Fog leaves a disinfection robot through four hollow branches at the top of its mast, 800 branches a year. Each runs outward from a hub and rises by 16 degrees. Measured along the branch from the hub's centre, the hub's outside ends at 62 mm with a section 48.5 mm wide and 44.1 mm high, with 13 mm corners, which the branch should continue. A hollow spigot, 43.2 by 38.8 mm at its root, slightly tapered and with a wall just under 2 mm, reaches on to 74 mm. At 167 mm sits a round outlet with a 25.85 mm neck and a flat 31 mm lip. The fog is dilute hypochlorous acid or hydrogen peroxide, and condensate must run back to the hub. A careless hand may load the tip with 50 N.

At 800 a year, a small mould is worth having, and ABS suits the fog and takes adhesive at both ends. The shape is chosen so that one cavity and one core make it, without slides.

The section shrinks evenly from 48.5 by 44.1 mm at the hub to 34 by 34 mm at the tip, over 105 mm. That gives at least 2.7 degrees of draft on every side, and the core pulls out through the wide end. The same taper makes the inside floor fall toward the hub by nearly 19 degrees, so drops run back, though a small puddle stays behind the spigot's 2 mm edge.

Walls are 2.5 mm throughout, including the end wall, so the part cools evenly. A 26 mm hole there takes the outlet's neck, and the 34 mm face backs its lip. At the wide end, the inside fits over the hub's spigot with 0.15 mm for adhesive.

A 50 N load at the tip bends the root with 5.3 N m, about 1 MPa in this hollow section.

The part in FreeCAD (millimetres):

```python
"""Head arm."""

import FreeCAD as App
import Part
from FreeCAD import Vector

ARM_FROM = 22
ARM_L = 167
ARM_ROOT, ARM_TIP = (54, 48, 16), (34, 34, 6)  # width, height, corner
ARM_JOINT = 62
ARM_WALL = 2.5
OUTLET_D = 26


def arm_section(along, inset=0):
    wide, high, corner = (root + (tip - root) * (along - ARM_FROM) / (ARM_L - ARM_FROM) for root, tip in zip(ARM_ROOT, ARM_TIP))
    x, y, radius = wide / 2 - corner, high / 2 - corner, corner - inset
    centres = [(x, y), (-x, y), (-x, -y), (x, -y)]
    arcs = [
        Part.makeCircle(radius, Vector(cx, cy, along), Vector(0, 0, 1), 90 * i, 90 * (i + 1))
        for i, (cx, cy) in enumerate(centres)
    ]
    edges = []
    for arc, following in zip(arcs, arcs[1:] + arcs[:1]):
        start = arc.valueAt(arc.LastParameter)
        end = following.valueAt(following.FirstParameter)
        edges += [arc, Part.makeLine(start, end)]
    return Part.Wire(edges)


def arm_body(start, end, inset=0):
    """A length of an arm, along its own z."""
    return Part.makeLoft([arm_section(along, inset) for along in (start, end)], True, True)


arm = arm_body(ARM_JOINT, ARM_L)
arm = arm.cut(arm_body(ARM_JOINT - 1, ARM_L - ARM_WALL, ARM_WALL))
arm = arm.cut(Part.makeCylinder(OUTLET_D / 2, ARM_L + 10))

result = arm
Part.show(result)
```
